Two lifting belts, each 50 mm wide and 2 mm thick, hang side by side with their centres 66 mm apart and must be gripped at their lower ends. This part is the main half of the grip; a 10 mm pressure plate closes on it from outside. Below, it hangs on to a 20 mm shoulder screw with an M16 thread 22 mm long, which must pull exactly in the belts' mid-plane. A frame tube stands 25 mm inboard of that plane, and the part slides past it. Two switches 58 mm either side of the screw are pressed by its underside. The pair of belts carries 880 N, at worst 1.76 kN. Eighty are needed a year.

To keep the pull straight, the M16 thread has to lie in the belts' mid-plane, 1 mm in front of the clamping face. So the block is L-shaped: a 20 mm thick wall behind the belts, and a foot 40 mm deep that reaches under them and holds the thread. The wall's back stays 4 mm clear of the tube.

The foot is 38 mm high for a thread 26 mm deep. At 150 mm wide it covers both switches.

The belts are gripped over 90 mm. Twelve M6 threads stand in three columns, between the belts and outside them, so no cord is pierced. At a friction of 0.2, holding 1.76 kN takes only 4.4 kN of total squeeze. Three cross grooves, 8 mm wide and 1.5 mm deep, let the belt swell in and lock. It is milled from S235 and zinc plated.

CAD program (FreeCAD, mm):

```python
"""Clamp block. The squeezed belts swell into its cross grooves.

y points upward and z outward. The origin is in the clamping face, midway between the belts at the grip's lower end; the belts' mid-plane is at z = 1.
"""

import FreeCAD as App
import Part
from FreeCAD import Vector

Y, Z = Vector(0, 1, 0), Vector(0, 0, 1)
PITCH = {3: 0.5, 4: 0.7, 5: 0.8, 6: 1, 8: 1.25, 10: 1.5, 12: 1.75, 14: 2, 16: 2, 18: 1, 20: 2.5}
DISC_T = 12
CORE_W = 54
DRUM_PITCH = DISC_T + CORE_W
BELT_T = 2
DOCK_TOP = -660
TUBE = 70
DOCK_LOW = DOCK_TOP - TUBE
CLAMP_W = 150
CLAMP_ZS = (-686, -596)
CLAMP_BLOCK_T = 20
CLAMP_SCREWS = [(i * DRUM_PITCH, 9 + 24 * j, 0) for i in (-1, 0, 1) for j in range(4)]
ANCHOR_DROP = 6
CLAMP_FOOT_T = 40
CLAMP_LOW = DOCK_LOW + ANCHOR_DROP


def both(half):
    return (-half, half)


def block(xs, ys, zs):
    """A box between those limits."""
    return Part.makeBox(xs[1] - xs[0], ys[1] - ys[0], zs[1] - zs[0], Vector(xs[0], ys[0], zs[0]))


def drill(shape, d, points, depth, along=Z):
    for p in points:
        shape = shape.cut(Part.makeCylinder(d / 2, depth, Vector(*p), along))
    return shape


def tap(shape, d, points, depth, along=Z, run_out=3):
    """Blind threads, with the core hole so many pitches deeper."""
    shape = drill(shape, d, points, depth, along)
    return drill(shape, round(d - PITCH[d] + 0.01, 1), points, depth + run_out * PITCH[d], along)


CLAMP_H = CLAMP_ZS[1] - CLAMP_ZS[0]
CLAMP_GROOVES, CLAMP_GROOVE = [21 + 24 * k for k in range(3)], (8, 1.5)

part = block(both(CLAMP_W / 2), (CLAMP_LOW - CLAMP_ZS[0], CLAMP_H), (-CLAMP_BLOCK_T, CLAMP_FOOT_T - CLAMP_BLOCK_T))
part = part.cut(block(both(CLAMP_W / 2), (0, CLAMP_H), (0, CLAMP_FOOT_T)))
for y in CLAMP_GROOVES:
    part = part.cut(block(both(CLAMP_W / 2), (y - CLAMP_GROOVE[0] / 2, y + CLAMP_GROOVE[0] / 2), (-CLAMP_GROOVE[1], 0)))
part = drill(part, 6, CLAMP_SCREWS, CLAMP_BLOCK_T, Vector(0, 0, -1))
part = tap(part, 16, [(0, CLAMP_LOW - CLAMP_ZS[0], BELT_T / 2)], 26, Y, run_out=1.5)

result = part.removeSplitter()
Part.show(result)
```
